On the left foot of an exoskeleton, this part carries the load from the foot plate up to the stirrup that hangs from the ankle. Positions: ahead of or behind the ankle axis, outboard of the sole's middle, above the floor.

- Foot plate: 4 to 12 high, edge 84 outboard. M5 screws come up through it 46 ahead and 12 behind, at 65.5 and 77.5 outboard. Two M4 threads in its edge, 3.5 and 20.5 behind, 8 high.
- Stirrup: rear face 16 ahead, 16 wide, centred 74.8 outboard, underside 24 high with its rear edge rounded 1 mm, with M8 threads 33 and 63 high. From 69.9 high, an 8 mm fillet leads backward out of the rear face. The foot must tilt 0 to 5° about the lower screw and lock.
- Heel band: outer face 61 outboard, two M5 sleeve nuts (6.5 across) 6 behind, 42 and 55 high.
- Load: 1,275 N up, 170 ahead, at the sole's middle.
- 50 a year.

The worst moment comes from the ball of the foot, which tries to tip the post backward off the stirrup. I mill it from solid 7075-T6, as an upright 9 mm thick and 26 wide with a 6 mm wall behind it, 32 mm deep. Its root bends backward with 1,275 N × 168 mm = 214 Nm and sideways with 1,275 N × 70 mm = 89 Nm. Together I estimate about 180 MPa in this angle section, well under the alloy's yield.

The base runs 38 mm ahead of the upright, which shortens the foot plate's free overhang. It passes 2 mm under the stirrup. The fillet at the upright's foot is only 2 mm, as the stirrup's lower edge would overlap one of 3.2 mm by 0.2 mm at 5° of tilt. So small a fillet may raise the root's stress by half, to about 270 MPa, still well under a yield of about 500. The upright's front top edge, 71 high, has a 2 mm chamfer: left square, it would overlap the fillet above the stirrup's rear face by 0.1 mm at 0° and 0.2 mm at 5°. A 3 mm lip hangs over the plate's edge and takes the two M4 screws.

The lower M8 hole is the pivot, and the upper is a slot for 5° of tilt. The sole's offset twists this joint with 95 Nm. The clamped screws resist by friction, but a stainless M8 clamps with only about 12 kN, which at a friction of 0.15 and 30 mm from the pivot holds 54 Nm. If they slip, the slot's end stops the foot, but only at 0°: a set tilt of up to 5° would be lost under load. So the upright has an M5 thread from its inner face into the slot, 11.5 ahead and 65 high, for a set screw 10 long that bears on the upper M8 screw and holds the tilt. Even without friction it carries only 95 Nm / 30 mm = 3.2 kN, about 220 MPa in the M5. But it sits 2 mm above the M8's centre, so its 3.5 mm flat point bears at the lower rim, 1.75 mm off its axis, and bending adds up to about 740 MPa. It must therefore be of hardened steel, class 45H, which bears about 1,400 MPa, and not stainless. The thread is 13 deep and cuts 0.5 mm into the slot's roof, so that the set screw still reaches the M8 at 5°. The rear wall doubles as the heel band's seat.

CAD program (CadQuery, mm):

```python
"""Left heel post."""

from math import atan2, cos, degrees, hypot, radians, sin
import cadquery as cq

EVERSION_RANGE = (0, 5)
FOOT_OUT = 111
SLEEVE_HOLE = 6.8
STIRRUP_Z = (177.8, 193.8)
ANKLE_MID = sum(STIRRUP_Z) / 2
EVERSION_X, EVERSION_SCREWS, POST_TOP, POST_BASE = -16, (33, 63), 71, 10
TREAD_T = 4
FOOT_T = 8
TAB_OUT = 59
EDGE_SCREW_Z = TREAD_T + FOOT_T / 2
POST_OUT = 84
LIP_SCREWS = (3.5, 20.5)
BAND_SCREWS = (42, 55)
POST_FRONT, POST_SCREWS = -54, [(x, y) for x in (-46, 12) for y in (-65.5, -77.5)]
PITCH = {2: 0.4, 3: 0.5, 4: 0.7, 5: 0.8, 6: 1, 8: 1.25, 10: 1.5, 12: 1.75}
CLEAR = {2: 2.4, 3: 3.4, 4: 4.5, 5: 5.5, 6: 6.6, 8: 9}


def drill(plane, offset, points, d, depth):
    return cq.Workplane(plane).workplane(offset=offset).pushPoints(points).circle(d / 2).extrude(depth)


def tap(plane, offset, points, d, depth):
    """Blind thread, with its core hole two pitches deeper."""
    core = round(d - PITCH[d], 1)
    return drill(plane, offset, points, d, depth).union(drill(plane, offset, points, core, depth + 2 * PITCH[d]))


def make_left_heel_post():
    low, wall, middle = TREAD_T + FOOT_T, -TAB_OUT - 2, FOOT_OUT - ANKLE_MID
    pivot, lock = EVERSION_SCREWS
    base, back = low + POST_BASE, EVERSION_X + 9

    post = (
        cq.Workplane("XY")
        .box(25 - POST_FRONT, POST_OUT + 3 + wall, POST_TOP - TREAD_T, centered=False)
        .translate((POST_FRONT, -POST_OUT - 3, TREAD_T))
        .edges("|Y")
        .fillet(2)
    )
    post = post.cut(cq.Workplane("XY").box(110, POST_OUT, low, centered=False).translate((-70, -POST_OUT, 0)))

    # fillet and chamfer clear the stirrup at every tilt
    stirrup_room = (
        cq.Workplane("XZ")
        .moveTo(-70, base)
        .lineTo(EVERSION_X - 2, base)
        .tangentArcPoint((EVERSION_X, base + 2), relative=False)
        .lineTo(EVERSION_X, POST_TOP - 2)
        .lineTo(back, POST_TOP + 7)
        .lineTo(-70, POST_TOP + 7)
        .close()
        .extrude(100)
    )
    post = post.cut(stirrup_room)

    pocket = (
        cq.Workplane("XZ")
        .workplane(offset=6 - wall)
        .moveTo(back, 80)
        .lineTo(back, low + 11.8)
        .tangentArcPoint((back + 2.8, low + 9), relative=False)
        .lineTo(back + 3.2, low + 9)
        .tangentArcPoint((back + 6, low + 11.8), relative=False)
        .lineTo(back + 6, low + 12)
        .lineTo(40, low + 12)
        .lineTo(40, 80)
        .close()
        .extrude(94 + wall)
    )
    post = post.cut(pocket)

    post = post.cut(drill("XY", low, POST_SCREWS[:2], 5, POST_BASE))
    post = post.cut(tap("XY", low, POST_SCREWS[2:], 5, 7.5))
    post = post.cut(drill("XZ", POST_OUT, [(x, EDGE_SCREW_Z) for x in LIP_SCREWS], CLEAR[4], 3))
    post = post.cut(drill("YZ", EVERSION_X, [(middle, pivot)], 8.4, 9))

    tilt = radians(90 + EVERSION_RANGE[1])
    dy, dz = (lock - pivot) * cos(tilt), (lock - pivot) * sin(tilt) + pivot - lock
    swing = (
        cq.Workplane("YZ")
        .workplane(offset=EVERSION_X)
        .center(middle + dy / 2, lock + dz / 2)
        .slot2D(hypot(dy, dz) + 8.1, 8.1, degrees(atan2(dz, dy)))
        .extrude(9)
    )
    post = post.cut(swing)

    post = post.cut(drill("XZ", -wall, [(EVERSION_X + 4.5, lock + 2)], 5, 13))  # M5, for the set screw that holds the tilt; deep enough to reach the upper screw at 5 degrees
    post = post.cut(drill("XZ", -wall, [(6, z) for z in BAND_SCREWS], SLEEVE_HOLE, 6))
    return post


result = make_left_heel_post()
```
